- Turns the wheel axle of a small floor robot from a vertical shaft.
- Datum: the point where the two axes cross at 90°; distances run along the axle.
- Mate: moulded acetal bevel gear, 15 teeth, module 0.8, 20°, face 2.5 mm, profile shift -0.2. The axle must turn 15/11 times as fast.
- Axle: knurled steel, 2.00 mm, with a 3 mm collar whose face is at 2.8 mm. The gear is pressed on against it and must not slip.
- A plastic housing wall stands at 7.3 mm and takes the thrust that pushes the gear out of mesh.
- Room: radius 5.7 mm round the axle.
- Load: 23 N mm at 185 rpm; 110 N mm if everything jams, which is rare.
- Greased, some dust. 200,000 a year.

The ratio fixes 11 teeth. On this cone they act like 13.6 teeth of a spur gear, which would be undercut at 20°. A shift of +0.2 cures that, since (17 - 13.6) / 17 = 0.2, and it matches the mate's -0.2.

A jam puts 110 N mm / 3.7 mm = 30 N on a tooth, or about 55 MPa at the root. Moulded PA6 takes that now and then, but not as a habit. It also runs better against acetal than acetal would against itself.

The bore is 1.95 mm and runs the full 4.47 mm from back to hub, to give the press fit its length. The axle's knurl bites into it and carries the torque; on a smooth axle the gear would slip in a jam. The hub's free end meets the axle's collar, which places the teeth.

At the back a 4.4 mm collar stands 0.17 mm proud of the gear and ends at 7.27 mm. Only this small ring rubs on the housing wall, and it keeps the teeth in mesh.

CAD program (build123d, mm):

```python
"""Axle gear."""

import math
from build123d import *

DRAFT = 1
TIGHT = 1.95
AXLE_STOP = -2.8
BACKLASH = 0.06
BEVEL_MODULE, BEVEL_FACE, BEVEL_SHIFT, TURRET_TEETH, AXLE_TEETH = 0.8, 2.5, 0.2, 15, 11


def slope(degrees):
    return math.tan(math.radians(degrees))


def polar(r, degrees, centre=(0, 0)):
    return centre[0] + r * math.cos(math.radians(degrees)), centre[1] + r * math.sin(math.radians(degrees))


def outline(*points, plane=Plane.XY):
    """A closed outline of straight lines; a point in a list of its own is the middle of an arc."""
    runs = [run for run in zip(points, points[1:] + points[:1], points[2:] + points[:2]) if not isinstance(run[0], list)]
    with BuildSketch() as sketch:
        add(Face(Wire([Edge.make_three_point_arc(a, b[0], c) if isinstance(b, list) else Edge.make_line(a, b) for a, b, c in runs])))
    return plane * sketch.sketch


def turned(*points):
    """An outline of (r, z), revolved about Z."""
    with BuildPart() as body:
        revolve(outline(*points, plane=Plane.XZ), Axis.Z)
    return body.part


def peg(d, z0, z1, angle=DRAFT):
    """A round boss or hole, d across at z0, that narrows toward z1."""
    return turned((0, z0), (d / 2, z0), (d / 2 - abs(z1 - z0) * slope(angle), z1), (0, z1))


def cut(*bodies):
    add(list(bodies), mode=Mode.SUBTRACT)


def tooth(module, teeth, shift):
    """One involute flank of 20 degrees from root to tip, as (radius, half angle); teeth needn't be whole."""
    pitch, pressure = module * teeth / 2, math.radians(20)
    base, root, tip = pitch * math.cos(pressure), pitch - module * (1.25 - shift), pitch + module * (1 + shift)
    half = (module * (math.pi / 2 + 2 * shift * math.tan(pressure)) - BACKLASH) / 2 / pitch + math.tan(pressure) - pressure

    def at(r):
        roll = math.acos(min(base / r, 1))
        return r, math.degrees(half - math.tan(roll) + roll)

    return at(root), at(pitch + shift * module), at(tip)


def toothed(flank, teeth):
    root, middle, tip = flank
    points = []
    for k in range(teeth):
        at = 360 * k / teeth
        points += [polar(root[0], at - root[1]), [polar(middle[0], at - middle[1])], polar(tip[0], at - tip[1]),
                   polar(tip[0], at + tip[1]), [polar(middle[0], at + middle[1])], polar(root[0], at + root[1])]
    return outline(*points)


def bevel_back(module, mate):
    """How far a bevel gear's back lies from its apex."""
    return module * mate / 2 + 1.1


def bevel(module, teeth, mate, face, shift=0):
    """Straight bevel teeth for shafts at a right angle; the apex is the origin, and the gear lies below it."""
    cone, reach = math.atan2(teeth, mate), module * math.hypot(teeth, mate) / 2
    back_r = reach * math.tan(cone)
    flank = [(r * math.cos(cone), module * mate / 2 - (r - back_r) * math.sin(cone), a / math.cos(cone)) for r, a in tooth(module, teeth / math.cos(cone), shift)]
    (root_r, root_z, _), _, (tip_r, tip_z, _) = flank
    toe = 1 - face / reach
    back = bevel_back(module, mate)
    with BuildPart() as gear:
        loft([Plane.XY.offset(-z) * toothed([(r * z / depth, a) for r, depth, a in flank], teeth) for z in (0.9 * toe * tip_z, back + 0.2)], ruled=True)
        add(turned((0, -back), (tip_r - 0.02, -back), (tip_r - 0.02, -tip_z + 0.1), (toe * tip_r, -toe * tip_z + 0.1), (toe * root_r - 0.1, -toe * root_z - 0.05), (0, -toe * root_z - 0.05)),
            mode=Mode.INTERSECT)
    return gear.part


def bore(d, z0, z1):
    """A shaft's hole with a lead-in at each end."""
    return turned((0, z0), (d / 2 + 0.2, z0), (d / 2, z0 + 0.3), (d / 2, z1 - 0.3), (d / 2 + 0.2, z1), (0, z1))


thrust = -7.27  # the collar at the back bears on the housing wall, and keeps the teeth in mesh
with BuildPart() as gear:
    add(bevel(BEVEL_MODULE, AXLE_TEETH, TURRET_TEETH, BEVEL_FACE, BEVEL_SHIFT))
    add([peg(4, -5, AXLE_STOP), peg(4.4, -6, thrust)])
    cut(bore(TIGHT, thrust, AXLE_STOP))

result = gear.part
```
